The tilt joint of a picking arm is driven by a gearbox in line with its shaft. This coupling passes the torque to the arm's ear and to the shaft that leads to the second ear.

Datum: the ear's outer face, z toward the gearbox, all on one axis.
- Ear: 12 thick, bore 36, six M6 threads on a 50 circle.
- Tilt shaft: 20 mm, comes through the ear and ends at z = 42; 6 mm key from z = 6 to 34.
- Gearbox shaft: 20 mm, from its tip at z = 45; 6 mm key from z = 48 to 76, in line with the other. A 25 mm collar begins at z = 81.
- Peak torque 150 N m, reversing at every pick.
- No play: it would show 1.9 m away at the hand.
- One per arm, five a year, outdoors.

With both shafts of 20 mm and both keys in line, one straight bore and one keyway can serve them. The hub is a turned sleeve of 36 diameter, from z = -12 to 79, which leaves 2 mm to the gearbox collar.

A 35.9 spigot as long as the ear is thick centres it. The flange, 62 across and 8 thick, takes six M6 screws. At 25 mm radius 150 N m is 6 kN; six screws at 9 kN each hold about 8 by friction, so the joint does not creep.

The keys settle the steel. 150 N m at a 10 mm radius is 15 kN, on 2.5 by 22 mm of keyway side: 273 MPa, reversing. Plain C45 would be close to yield, so I use 42CrMo4. Over the keyway 5.2 mm of wall remains. Keys alone would leave play: a stock key may be 0.03 mm narrower than the 6 mm keyway, which at 10 mm radius is 5.7 mm at the hand. So I have both shafts degreased and bonded into the clean bore with high-strength retaining compound, which also fills the gaps beside the keys. On the 34 mm of gearbox shaft inside the hub, less the keyway, 15 kN is 8 MPa, and such a compound holds about 25 on steel. The joint then comes apart only with heat.

CAD program (build123d, mm):

```python
"""Drive hub."""

from math import acos, cos, radians, sin, tan
from build123d import *

BOTH = (-1, 1)
HANGING = (Align.CENTER, Align.CENTER, Align.MAX)


def circle_of(d, count, start=0):
    """The places on a bolt circle."""
    return [(d / 2 * cos(radians(start + k * 360 / count)), d / 2 * sin(radians(start + k * 360 / count))) for k in range(count)]


CLEAR = {3: 3.4, 4: 4.5, 5: 5.5, 6: 6.6, 8: 9, 10: 11, 12: 13}
KEYS = {5: (5, 3, 2.3), 6: (6, 3.5, 2.8), 8: (7, 4, 3.3)}  # DIN 6885 by width: height, depth in the shaft and in the hub
LEAD_IN = 0.5
PLANET_SHAFT = 20
CRADLE_EAR_T = 12
TRUNNION_D = 36
TRUNNION_FLANGE_D = 62
TRUNNION_FLANGE_T = 8
DRIVE_HUB_LONG = 79
TRUNNION_SCREWS = circle_of(50, 6)


def rounded(points, r=0):
    """A polygon whose corners have the radius r, or the radius that a point gives as its third number."""
    edges, ends = [], []
    for k, point in enumerate(points):
        here, radius = Vector(*point[:2]), point[2] if len(point) > 2 else r
        back, on = [(Vector(*points[(k + i) % len(points)][:2]) - here).normalized() for i in BOTH]
        half = acos(max(-1, back.dot(on))) / 2
        ends.append((here + back * (radius / tan(half)), here + on * (radius / tan(half))))
        if radius:
            edges.append(Edge.make_three_point_arc(ends[k][0], here + (back + on).normalized() * (radius / sin(half) - radius), ends[k][1]))
    edges += [Edge.make_line(a[1], b[0]) for a, b in zip(ends, ends[1:] + ends[:1]) if (a[1] - b[0]).length > 1e-6]
    face = Face(Wire(edges))
    return face if face.normal_at().Z > 0 else -face


def section_of(profile):
    """A turned piece's half section (radius, z), ready to revolve about z."""
    return Plane.XZ * rounded(profile)


def stepped(start, *steps):
    """The outside of a shaft from z = start through steps (diameter, to z), with a lead-in on each outside corner."""
    points, z = [], start
    for k, (d, to) in enumerate(steps):
        rises, falls = k == 0 or steps[k - 1][0] < d - 2 * LEAD_IN, k == len(steps) - 1 or steps[k + 1][0] < d - 2 * LEAD_IN
        ramp = 1 if k and abs(steps[k - 1][0] - d) < 0.1 else 0
        points += [(d / 2 - LEAD_IN, z), (d / 2, z + LEAD_IN)] if rises else [(d / 2, z + ramp)]
        points += [(d / 2, to - LEAD_IN), (d / 2 - LEAD_IN, to)] if falls else [(d / 2, to)]
        z = to
    return points


def bored(start, *steps):
    """A bore from z = start downward through steps (diameter, to z), with a lead-in at each mouth."""
    points = [(d / 2, z) for (d, to), top in zip(steps, [start] + [s[1] for s in steps]) for z in (top, to)]
    (r0, z0), (r1, z1) = points[0], points[-1]
    return [(r0 + LEAD_IN, z0), (r0, z0 - LEAD_IN), *points[1:-1], (r1, z1 + LEAD_IN), (r1 + LEAD_IN, z1)]


def drill(plane, points, d, depth=None, point=False):
    """Holes into a face: through all, flat-bottomed, or ending in the drill's point."""
    with Locations(plane), Locations(*points):
        if depth is None:
            Hole(d / 2, 9000)
        elif point:
            add(Solid.revolve(section_of([(0, 0), (d / 2, 0), (d / 2, -depth), (0, -depth - 0.3 * d)]), 360, Axis.Z), mode=Mode.SUBTRACT)
        else:
            Cylinder(d / 2, depth, align=HANGING, mode=Mode.SUBTRACT)


def block(xs, ys, zs, r=0, along=Axis.Z, mode=Mode.ADD):
    """A box between limits, with the edges along one axis rounded."""
    box = Solid.make_box(xs[1] - xs[0], ys[1] - ys[0], zs[1] - zs[0], Plane((xs[0], ys[0], zs[0])))
    add(box.fillet(r, box.edges().filter_by(along)) if r else box, mode=mode)


def keyway(bore, wide, zs):
    """A hub's keyway on +x, to DIN 6885."""
    block((0, bore / 2 + KEYS[wide][2]), (-wide / 2, wide / 2), zs, mode=Mode.SUBTRACT)


JOINT_KEY = (6, 28)


def ear_hub(long):
    return stepped(-CRADLE_EAR_T, (TRUNNION_D - 0.1, 0), (TRUNNION_FLANGE_D, TRUNNION_FLANGE_T), (TRUNNION_D, long)) + bored(long, (PLANET_SHAFT, -CRADLE_EAR_T))


DRIVE_HUB = ear_hub(DRIVE_HUB_LONG)
profile = DRIVE_HUB
long = DRIVE_HUB_LONG

with BuildPart() as part:
    revolve(section_of(profile), Axis.Z)
    drill(Plane.XY, TRUNNION_SCREWS, CLEAR[6])
    keyway(PLANET_SHAFT, JOINT_KEY[0], (-CRADLE_EAR_T, long))  # both shafts are bonded in, which fills the gaps beside their keys

result = part.part
```
